The push-pull cable of a breaker's key lock ends under a steel tray, where this part must hold its sheath while the wire works a lever. Taking x from the tray's left edge, y rearwards from the lever's shaft and z up from the frame floor, the cable's M5 adjuster lies along y at x = 57.5, z = 7.4, arrives with all its fittings on, and is clamped by two nuts against a face at y = −50; a forced key loads it with 176 N. The tray's underside is at z = 16, a link passes at x = 45 to 49, a rivet head on its side reaches x = 50.6 and travels from y = −63 to −47, the lever with its stud sweeps x = 51.8 to 60.5 from y = −13 rearwards, and 1,500 pieces a year go into dry indoor cabinets.

The sheath's push acts 8.6 mm below the tray, so the part is a flat lap spot-welded under the tray with a leg bent down at the front. It is 2 mm S235, laser-cut with two bends, then zinc-plated.

The front leg is 20.5 mm wide at its bend. There 176 N × 7.6 mm / 13.7 mm³ gives 98 MPa, against a yield of 235. Its slot is 5.3 mm wide for the M5 thread and open at the bottom, because a finished cable could not be threaded through a closed hole. The leg's left edge stays 2.4 mm from the link, but only 0.9 mm from the link's rivet head, which stops beside it at the end of the stroke.

The lap is 30 mm long, which leaves room for the welds. Behind it the sheet narrows to a neck that starts at x = 62, 1.5 mm beyond the end of the lever's stud. The neck leads to a rear leg with a notched wing. Both legs reach down 16 mm and stand on the frame floor, so they also prop the tray.

CAD program (CadQuery, mm):

```python
"""Notched bracket. x and y are the brief's; z = 0 is the tray's underside, 16 mm above the frame floor."""

import cadquery as cq

SHEET, THIN = 2.5, 2  # inside bend radius = thickness
THIN_BEND = 2 * THIN
END_PLAY = 0.4
SMALL_PIN = 4.3
SMALL_CLIP = (3.2, 7, 0.6)  # DIN 6799 groove, outside, thickness
SMALL_GROOVE = (SMALL_CLIP[0], SMALL_CLIP[2] + 0.05)
SHEATH_SLOT = 5.3
SHAFT_H = 6.5
LEVER_X = 53
TAB_X0, TAB_X1, DROP = 62, 72, 16
TAB_WING = [(74, -THIN_BEND), (74, -0.5), (80.5, -0.5), (80.5, -10), (74.5, -10), (74.5, -13), (77.5, -13), (77.5, -DROP), (TAB_X0, -DROP)]
TAB_LAP, TAB_NECK, STOP_W = 50, 16, 12  # the weld lap and the front leg, which stops the sheath
CABLE_EYE = (9, 2)
CRANK_DROP = 15.1
SMALL_TIP = (SMALL_PIN, 1.2)
CRANK_STUD = [SMALL_TIP, SMALL_GROOVE, (SMALL_PIN, CABLE_EYE[1] + END_PLAY), (7, 2)]


def reach(steps, count=None):
    """Length of the first steps of a turned piece."""
    return sum(length for _, length in steps[:count])


stud_x = LEVER_X + SHEET / 2 + reach(CRANK_STUD)
stop_x = stud_x - (reach(CRANK_STUD, 2) + (CABLE_EYE[1] + END_PLAY) / 2)
stop_z = SHAFT_H - CRANK_DROP
left = stop_x - STOP_W / 2

# Bent channel, open below
inside = (
    cq.Workplane("XY")
    .box(TAB_X1 - left, TAB_LAP - 2 * THIN, DROP, centered=False)
    .translate((left, THIN - TAB_LAP, -DROP - THIN))
    .edges("|X and >Z")
    .fillet(THIN_BEND - THIN)
)
channel = (
    cq.Workplane("XY")
    .box(TAB_X1 - left, TAB_LAP, DROP, centered=False)
    .translate((left, -TAB_LAP, -DROP))
    .edges("|X and >Z")
    .fillet(THIN_BEND)
    .cut(inside)
)

# Narrow neck and rear leg, with its notched wing
beside_neck = (
    cq.Workplane("XY")
    .box(TAB_X0 - left, TAB_NECK, DROP, centered=False)
    .translate((left, -TAB_NECK, -DROP))
)
wing = cq.Workplane("XZ").polyline([(TAB_X0, -THIN_BEND), *TAB_WING]).close().extrude(THIN)

# Front leg: sloping corner and sheath slot
front = cq.Workplane("XZ").workplane(offset=TAB_LAP - THIN)
corner = (
    front.polyline([(left + STOP_W, -DROP), (TAB_X1, -DROP), (TAB_X1, -DROP / 2)])
    .close()
    .extrude(THIN)
)
slot = (
    front.pushPoints([(stop_x, stop_z - DROP)])
    .slot2D(2 * DROP + SHEATH_SLOT, SHEATH_SLOT, 90)
    .extrude(THIN)
)

result = channel.cut(beside_neck).union(wing).cut(corner).cut(slot)
```
